When a wire feeder stops, its spool must not run on and throw loops. This part brakes the spool: a coil spring of 46 mm outside and 41 mm inside diameter presses it with 40 N against the spool's side, round a bore of 50.5 mm. It sits on a fixed M36 spindle that has a flat 15 mm from its axis, and the spool's turning must not get through to the spring and nut outside it. The spool's far side bears on a stop on the spindle, 84 mm across. Room along the spindle is 3 mm, the air is dusty, and 1,200 are wanted a year.

The part has to span from the spring to the spool's side and refuse to turn. A flat steel disc with a D-shaped hole does both, so it is laser-cut in one pass from 3 mm sheet and zinc plated.

At 68 mm across it rubs on a ring from 50.5 to 68 mm, with a mean radius of about 30 mm. With a friction of 0.2 its drag is 40×0.2×0.030 = 0.24 N m. The spool's far side is pressed just as hard on its stop, at a mean radius of about 34 mm, which adds 40×0.2×0.034 = 0.27 N m. So the spring brakes the spool with about 0.5 N m in all, to be tried with real spools; the nut can trim it.

The hole has 0.3 mm of play round the thread and at the flat, enough to slide on by hand. The flat then stops it within a few degrees. Even at its corners the hole reaches only 20.6 mm from the axis, so the coil, which starts at 20.5 mm, has all but its full face to stand on.

The part in build123d (millimetres):

```python
"""Drag washer."""

import math
from typing import NamedTuple
from build123d import *

Z = Vector(0, 0, 1)


def oblong(x0, x1, y0, y1, r=0):
    return [(x0, y0, r), (x1, y0, r), (x1, y1, r), (x0, y1, r)]


def outline(corners, inset=0):
    """A face through corners (x, y, radius), counter-clockwise, drawn in by inset."""
    spots, ends, edges = [Vector(c[0], c[1]) for c in corners], [], []
    for k, corner in enumerate(corners):
        come, go = (spots[k] - spots[k - 1]).normalized(), (spots[(k + 1) % len(spots)] - spots[k]).normalized()
        turn = math.atan2(come.cross(go).Z, come.dot(go))
        tip = spots[k] + Z.cross(come + go).normalized() * (inset / math.cos(turn / 2))
        r = max(corner[2] - inset * math.copysign(1, turn), 1) if len(corner) > 2 and corner[2] else 0
        leg = r * abs(math.tan(turn / 2))
        ends.append((tip - come * leg, tip + (go - come).normalized() * (r / math.cos(turn / 2) - r), tip + go * leg) if r else (tip,))
    for k, arc in enumerate(ends):
        if (arc[0] - ends[k - 1][-1]).length > 1e-6:
            edges.append(Edge.make_line(ends[k - 1][-1], arc[0]))
        if len(arc) > 1:
            edges.append(Edge.make_three_point_arc(*arc))
    return Face(Wire(edges))


class Sheet(NamedTuple):
    """A flat on z = 0. A flange, from x0 to x1 of span, folds up at y = 0 and again after each leg (outside lengths)."""
    thick: float
    corners: list
    holes: list = []  # (d, spots)
    windows: list = []  # outlines
    tapped: list = []  # (m, spots)
    span: tuple = ()
    legs: tuple = ()
    flange_holes: list = []  # (d, spots as x and z)

    def radius(self):
        return 1.25 * self.thick


SPINDLE_THREAD = 36
DRAG_WASHER = 3
SPINDLE_FLAT, DRAG_R, DRAG_HOLE = 15, 34, SPINDLE_THREAD / 2 + 0.3  # the flat keeps the washer still, so that the spool can't wind the nut on or off
DRAG_PLATE = Sheet(DRAG_WASHER, oblong(-DRAG_R, DRAG_R, -DRAG_R, DRAG_R, DRAG_R), [],
                   [[(-DRAG_HOLE, -DRAG_HOLE, DRAG_HOLE), (SPINDLE_FLAT + 0.3, -DRAG_HOLE, 8), (SPINDLE_FLAT + 0.3, DRAG_HOLE, 8), (-DRAG_HOLE, DRAG_HOLE, DRAG_HOLE)]])
sheet = DRAG_PLATE

t, r = sheet.thick, sheet.radius()
with BuildPart() as piece:
    with BuildSketch():
        add(outline(sheet.corners))
        for window in sheet.windows:
            add(outline(window), mode=Mode.SUBTRACT)
        for d, spots in sheet.holes + sheet.tapped:
            with Locations(*spots):
                Circle(d / 2, mode=Mode.SUBTRACT)
    extrude(amount=t)
    if sheet.legs:
        high, *lip = sheet.legs
        end = [(0, high, r + t), (-lip[0], high), (-lip[0], high - t), (-t, high - t, r)] if lip else [(0, high), (-t, high)]
        with BuildSketch(Plane.YZ.offset(sheet.span[0])):
            add(outline([(-r - t, 0), (0, 0, r + t), *end, (-t, t, r), (-r - t, t)]))
        extrude(amount=sheet.span[1] - sheet.span[0])
    for d, spots in sheet.flange_holes:
        with BuildSketch(Plane.XZ):
            with Locations(*spots):
                Circle(d / 2)
        extrude(amount=t, mode=Mode.SUBTRACT)

result = piece.part
```
